We need the upper half of the clamp that holds four removable arms in a small quadcopter. It lies on the arms' top faces. Take that plane as z 0 and the craft's centre as origin, x right, y forward, mm. M2 arm screws come up from below at (±7.8, ±3) and (±19.2, ±11.9) and end at z 2.5. They must find a thread here that needs no spanner, because the electronics above stay in place when an arm is changed. Board-stack screws, also M2, pass through on a 20 square, with a 25.5 square as the alternative; nuts 4 across flats sit on the plate round the 20 square. The lower circuit board starts at z 4.7. A crash lifts the arm against the plate with 424 N at an outer screw. Yearly need: 1,000.

The thread decides the thickness. Tapping a thin plate gives under four turns of M2, which would wear with repeated arm changes. Instead, eight 3.2 mm holes take knurled steel press nuts with their flanges on top, so the crash load seats them rather than pushing them out: 424 N on 7.9 mm² under the flange is 54 MPa. Their shanks go 1.3 mm deep, so a 1.5 mm plate keeps them 0.2 mm clear of the arm and the clamp faces stay flat.

Aluminium 7075-T6 sheet, routed, suits the load and the small webs; at least 1.5 mm is left round each nut hole. The plate is about 45 x 32 mm, waisted at both sides and opened in the middle, where nothing is clamped. Both stack patterns are drilled 2.2 mm.

The part in build123d (millimetres):

```python
"""Middle plate."""

import math
from build123d import *

ROTORS = [("front right", 1, 1, -1, 168), ("rear right", 1, -1, 1, -45), ("rear left", -1, -1, -1, -13), ("front left", -1, 1, 1, 11)]
MIDDLE_T = 1.5
M2_CLEAR = 2.2
PRESS_NUT_SHANK = 3.2
STACK, STACK_WIDE = 20, 25.5
ARM_SCREWS = [(7.8, 3), (19.2, 11.9)]
MIDDLE_HALF = [(6, 12.5, 4), (11, 15.6, 3), (20.5, 15.9, 2.5), (23.6, 11.3, 2.5), (12.2, 2.6, 2)]  # front quarter
MIDDLE_WINDOW = [(5.5, 9.3, 1.5), (3.5, 5, 3), (3.5, -5, 3), (5.5, -9.3, 1.5)]


def outline(corners):
    """A face from corners (x, y, radius)."""
    if sum(a[0] * b[1] - a[1] * b[0] for a, b in zip(corners, corners[1:] + corners[:1])) < 0:
        corners = corners[::-1]
    ends = []
    for k, (x, y, r) in enumerate(corners):
        p = Vector(x, y)
        a, b = ((Vector(*corners[n % len(corners)][:2]) - p).normalized() for n in (k - 1, k + 1))
        half = math.radians(a.get_angle(b)) / 2
        run = r / math.tan(half)
        ends.append((p + a * run, p + (a + b).normalized() * (r / math.sin(half) - r), p + b * run))
    edges = []
    for k, (start, crown, end) in enumerate(ends):
        if corners[k][2]:
            edges.append(Edge.make_three_point_arc(start, crown, end))
        edges.append(Edge.make_line(end, ends[(k + 1) % len(ends)][0]))
    return Face(Wire(edges))


def left(corners):
    return [(-x, y, r) for x, y, r in reversed(corners)]


def behind(corners):
    return [(x, -y, r) for x, y, r in reversed(corners)]


def both_sides(corners):
    return corners + left(corners)


def square(pitch, y=0):
    return [(sx * pitch / 2, y + sy * pitch / 2) for sx in (1, -1) for sy in (1, -1)]


ARM_HOLES = [(side * x, end * y) for _, side, end, _, _ in ROTORS for x, y in ARM_SCREWS]
STACK_HOLES = square(STACK) + square(STACK_WIDE)

with BuildPart() as plate:
    extrude(outline(both_sides(MIDDLE_HALF + behind(MIDDLE_HALF))), MIDDLE_T)
    extrude(outline(both_sides(MIDDLE_WINDOW)), MIDDLE_T, mode=Mode.SUBTRACT)
    with Locations(*STACK_HOLES):
        Hole(M2_CLEAR / 2)
    with Locations(*ARM_HOLES):
        Hole(PRESS_NUT_SHANK / 2)

result = plate.part
```
